The hub carries a rotating clutch on its shaft and passes 260 N m to the drum, whose 2 mm steel floor has a 40 mm hole and lies 45 to 47 mm behind the hub's front thrust face, the datum for all depths here. The shaft has a DIN 5480 spline (18 mm, module 1, 16 teeth) and gives lubricating oil at 0.1 MPa, 3 to 7 mm deep, to be metered into the room behind a balance plate of 35.3 mm bore that lies 3 to 5.6 mm deep, with surplus spilling into the plate's three recesses, 5 mm deep; a snap ring of 33.6 mm bore, 1.8 to 3 mm deep, holds that plate against 3.5 kN. A piston lip slides on 37 mm diameter, 27 to 31 mm deep, and a support from the rear feeds oil at 1.5 MPa to the chamber behind that lip, through sealing rings in a 30 mm bore either side of 32.5 mm; we need 300,000 a year.

Spline, ring tracks and lip track must be hard, yet the drum end must take a weld. So the hub is forged in 16MnCr5, turned, drilled, broached, case-hardened clear of the rear end, and ground. The spline is the narrowest bore, so the broach runs right through.

A 45 mm collar sits under the drum's floor, with a 39.96 mm spigot to centre it. The thinnest wall on the torque path is 2.3 mm, beside the grinding relief: 260,000/(2π × 17² × 2.3) is about 62 MPa.

Three 2.5 mm ports feed the chamber. One 2.5 mm hole meters the lubricating oil into a groove 32 mm in diameter, so the plate may sit at any angle. A 1 mm chamfer on the groove's upper edge reaches past the recess floors and lets surplus out. Cones lead the piston lip up from 35 to 37 mm and the sealing rings down from 33 to 30 mm.

The part in FreeCAD (millimetres):

```python
"""Hub."""

import FreeCAD as App
import Part
from FreeCAD import Vector
from math import acos, cos, degrees, radians, sin, tan

TEETH = 32
DRUM_H = 51
FLOOR_T = 2  # thickness of the drum's floor
WELL_Z = 4
SEAT_D = 40
GROOVE_PLAY = 0.1
HUB_D, MOUTH_D, MOUTH_EDGE, HUB_EDGE, HUB_FILLET = 35, 22, 1.25, 0.3, 0.6
GALLERY_D, GALLERY_Z, LEDGE_Z, LEAD_D, LEAD_Z = 24, -2.8, -7.5, 20, -9  # the gallery takes lubricating oil from the shaft
SPLINE_TEETH, SPLINE_MODULE, SPACE_W, MINOR_D, MAJOR_D = 16, 1, 2.14, 16, 18  # DIN 5480 N18x1x16x9H, for the turbine shaft
LUBE_D, LUBE_Z, LUBE_ANGLE = 2.5, -6, 72  # one hole meters that oil into the balance chamber
LUBE_DIP = 10  # it dips outward, to open under the balance plate
CHANNEL_D, CHANNEL_Z, CHANNEL_W = 32, -11, 5.8  # a groove round its mouth keeps it open at any angle of the balance plate
SPILL_EDGE = 1  # a chamfer on the groove's upper edge lets surplus oil out into the balance plate's recesses
LAND_D, LAND_Z, LAND_LEAD = 37, -23, 4  # the piston's inner lip runs here
COLLAR_D, COLLAR_Z, HUB_L = 45, WELL_Z - DRUM_H, DRUM_H  # welded under the drum's floor
SEAT_Z, SPIGOT_D = COLLAR_Z + FLOOR_T, SEAT_D - 0.04
FEED_D, FEED_Z, TRACK_Z, FEED_MOUTH = 30, -25, -36.5, 33  # hard bore for the oil-feed support's sealing rings, which a cone leads in up to TRACK_Z
RELIEF_W, RELIEF_H = 2, 0.3  # run-outs for the grinding wheel
RELIEF_D = LAND_D - 2 * RELIEF_H
PORT_D, PORT_Z, PORTS = 2.5, -32.5, 3  # apply ports
OIL_WAYS = [(PORT_D, PORT_Z, FEED_D, 0, PORTS), (LUBE_D, LUBE_Z, GALLERY_D, LUBE_DIP, 1)]
BALANCE_Z = 48
CLIP_D, CLIP_W, CLIP_T = 38, 2.2, 1.2
CLIP_GROOVE_D, CLIP_GROOVE_W, CLIP_GROOVE_Z = CLIP_D - 2 * CLIP_W, CLIP_T + GROOVE_PLAY, BALANCE_Z - GROOVE_PLAY - DRUM_H


def polar(r, angle):
    return Vector(r * cos(radians(angle)), r * sin(radians(angle)), 0)


def toothed(flank, count=TEETH):
    """The corners of a toothed outline, with a tooth on +x."""
    side = [(r, degrees(w / r / 2)) for r, w in flank]
    tooth = [(r, -a) for r, a in side] + side[::-1]
    return [polar(r, a + 360 / count * k) for k in range(count) for r, a in tooth]


def spline_outline():
    """The hub's involute spline, with a tooth space on +x."""
    def width(d):
        pitch_d, pressure = SPLINE_TEETH * SPLINE_MODULE, radians(30)
        roll = acos(pitch_d * cos(pressure) / d)
        return d * (SPACE_W / pitch_d + tan(pressure) - pressure - tan(roll) + roll)
    return toothed([(d / 2, width(d)) for d in (MINOR_D, (MINOR_D + MAJOR_D) / 2, MAJOR_D)], SPLINE_TEETH)  # two chords a flank


outside = [(HUB_D - 2 * HUB_EDGE, 0), (HUB_D, -HUB_EDGE),
           (HUB_D, CLIP_GROOVE_Z + CLIP_GROOVE_W), (CLIP_GROOVE_D, CLIP_GROOVE_Z + CLIP_GROOVE_W),
           (CLIP_GROOVE_D, CLIP_GROOVE_Z), (HUB_D, CLIP_GROOVE_Z),
           (HUB_D, CHANNEL_Z + CHANNEL_W + SPILL_EDGE), (HUB_D - 2 * SPILL_EDGE, CHANNEL_Z + CHANNEL_W),
           (CHANNEL_D, CHANNEL_Z + CHANNEL_W), (CHANNEL_D, CHANNEL_Z), (HUB_D, CHANNEL_Z),
           (HUB_D, LAND_Z + LAND_LEAD), (LAND_D, LAND_Z),
           (LAND_D, SEAT_Z + RELIEF_W + HUB_FILLET), (RELIEF_D, SEAT_Z + RELIEF_W + HUB_FILLET), (RELIEF_D, SEAT_Z),
           (SPIGOT_D, SEAT_Z), (SPIGOT_D, COLLAR_Z), (COLLAR_D, COLLAR_Z), (COLLAR_D, -HUB_L)]
inside = [(FEED_MOUTH, -HUB_L), (FEED_D, TRACK_Z),
          (FEED_D, FEED_Z - RELIEF_W - HUB_FILLET), (FEED_D + 2 * RELIEF_H, FEED_Z - RELIEF_W - HUB_FILLET),
          (FEED_D + 2 * RELIEF_H, FEED_Z), (MINOR_D, FEED_Z), (MINOR_D, LEAD_Z), (LEAD_D, LEDGE_Z),
          (GALLERY_D, LEDGE_Z), (GALLERY_D, GALLERY_Z), (MOUTH_D, GALLERY_Z), (MOUTH_D, -MOUTH_EDGE), (MOUTH_D + 2 * MOUTH_EDGE, 0)]
points = [Vector(d / 2, 0, z) for d, z in outside + inside]
section = Part.Face(Part.makePolygon(points + points[:1]))

hub = section.revolve(Vector(0, 0, 0), Vector(0, 0, 1), 360)
corners = [Vector(d / 2, 0, z) for d, z in
           ((SPIGOT_D, COLLAR_Z), (RELIEF_D, SEAT_Z), (FEED_D + 2 * RELIEF_H, FEED_Z), (GALLERY_D, LEDGE_Z))]
edges = [e for e in hub.Edges
         if e.isClosed() and any(e.Vertexes[0].Point.isEqual(c, 1e-5) for c in corners)]
hub = hub.makeFillet(HUB_FILLET, edges)

outline = spline_outline()
hub = hub.cut(Part.Face(Part.makePolygon(outline + outline[:1])).extrude(Vector(0, 0, -HUB_L)))
for d, z, bore, dip, count in OIL_WAYS:
    along = Vector(cos(radians(dip)), 0, -sin(radians(dip)))
    way = Part.makeCylinder(d / 2, bore / 2, Vector(bore / 2, 0, z) - along * (bore / 4), along)
    for k in range(count):
        hub = hub.cut(way.rotated(Vector(0, 0, 0), Vector(0, 0, 1), LUBE_ANGLE + 360 / count * k))

result = hub
Part.show(result)
```
